- Guides a trailer's kingpin into the throat of a hitch head when the driver backs up off line; 1,500 a year.
- Datum: pitch axis on the head's centre line; z up, distances rearward.
- It is fixed to a cross wall whose rear face lies 137 mm behind the axis. The wall's opening is 82 mm wide with its sill at z −35.
- Two ramps above carry the trailer's plate. Their undersides fall at 9°, from z 44 at the wall to z 37 at 47 mm behind it.
- The ramps' inner edges are 44 mm from centre near the wall, and spread to 84 mm at their ends.
- The kingpin's lower flange is 71.4 mm wide, and its foot comes home at z −33.
- It takes knocks at backing speed but no towing load.
- Open to weather, grit and salt.

The kingpin can arrive too far to one side or too low, so the guide needs two cheeks and a floor. I fold all three from one piece of 5 mm S355, which saves two seams at the corners that get hit.

The floor widens from 84 mm to 157 mm over 47 mm, a flare of 39° on each side. That catches a kingpin about 40 mm off centre. The floor also slopes down 16° toward the rear, and its outer edge lies about 15 mm below the sill, so a low foot is lifted rather than stopped.

The cheeks stand upright and are cut at the top to the ramps' slope. Welding them there as well as to the wall supports them at both edges.

The blank is laser cut and folded with a 6 mm inside radius, then welded to the head and powder coated.

The part in CadQuery (millimetres):

```python
"""Funnel. A sloping floor and two upright cheeks, which reach from the cross wall to the ramps.

Drawn with the floor lying flat. Origin: under the floor's front edge, on the centre line; -y runs rearward.
FUNNEL is its place and tilt in the head, from the pitch axis.
"""

from math import acos, cos, degrees, hypot, radians, sin, tan
import cadquery as cq

T = 6  # plate, where no other thickness is named
BEND_R = {4: 5, 5: 6, 6: 8, 8: 10}  # inside radius for each thickness of cold-forming plate, S355MC
HEAD_Y = 129
HEAD_TOP = 51
RAMP = 9
CROSS_T = 8
SILL_Z = -35
FUNNEL_T, FUNNEL_X, FUNNEL_L, FUNNEL_FLARE, FUNNEL_SLOPE = 5, 42, 47, 39, 16
FUNNEL = cq.Location(
    (0, -HEAD_Y - CROSS_T, SILL_Z - FUNNEL_T * cos(radians(FUNNEL_SLOPE))), (1, 0, 0), FUNNEL_SLOPE
)

flare, slope = radians(FUNNEL_FLARE), radians(FUNNEL_SLOPE)
near, far = (FUNNEL_X, -7), (FUNNEL_X + FUNNEL_L * cos(slope) * tan(flare), -7 - FUNNEL_L)
half = hypot(far[0] - near[0], FUNNEL_L) / 2

floor = (
    cq.Workplane("XY")
    .polyline([
        (near[0] - 8, 0), near, far,
        (-far[0], far[1]), (-near[0], near[1]), (8 - near[0], 0),
    ])
    .close()
    .extrude(FUNNEL_T)
)

# The bend runs along the floor's edge from near to far
edge = cq.Plane(
    origin=((near[0] + far[0]) / 2, (near[1] + far[1]) / 2, 0),
    xDir=(far[0] - near[0], far[1] - near[1], 0),
    normal=(0, 0, 1),
)
angle = degrees(acos(sin(slope) * sin(flare)))
centre = FUNNEL_T + BEND_R[FUNNEL_T]
bend = (
    cq.Workplane(edge)
    .transformed(rotate=(90, 0, 0))
    .rect(2 * half, FUNNEL_T, centered=(True, False))
    .revolve(angle, (0, centre, 0), (1, centre, 0))
)

cheek = edge.location * cq.Location((0, 0, centre), (1, 0, 0), angle) * cq.Location((0, 0, -centre))
upright = cq.Plane(FUNNEL * cheek)


def corner(y, z):
    """Where the cheek's outer face passes the head's y and z."""
    normal = upright.zDir
    x = (upright.origin - cq.Vector(0, y, z)).dot(normal) / normal.x
    point = upright.toLocalCoords(cq.Vector(x, y, z))
    return point.x, point.y


front, mouth = -HEAD_Y - CROSS_T, -HEAD_Y - CROSS_T - FUNNEL_L
ramp = [HEAD_TOP - T - 0.1 + (y + HEAD_Y + 3.6) * tan(radians(RAMP)) for y in (front - 3.2, mouth - 3.2)]
side = (
    cq.Workplane(cq.Plane(cheek))
    .polyline([
        (half, 0),
        corner(mouth, ramp[1]),
        corner(front, ramp[0]),
        corner(front, SILL_Z + 12),
        (-half, 0),
    ])
    .close()
    .extrude(FUNNEL_T)
    .union(bend)
)

result = floor.union(side).union(side.mirror("YZ"))
```
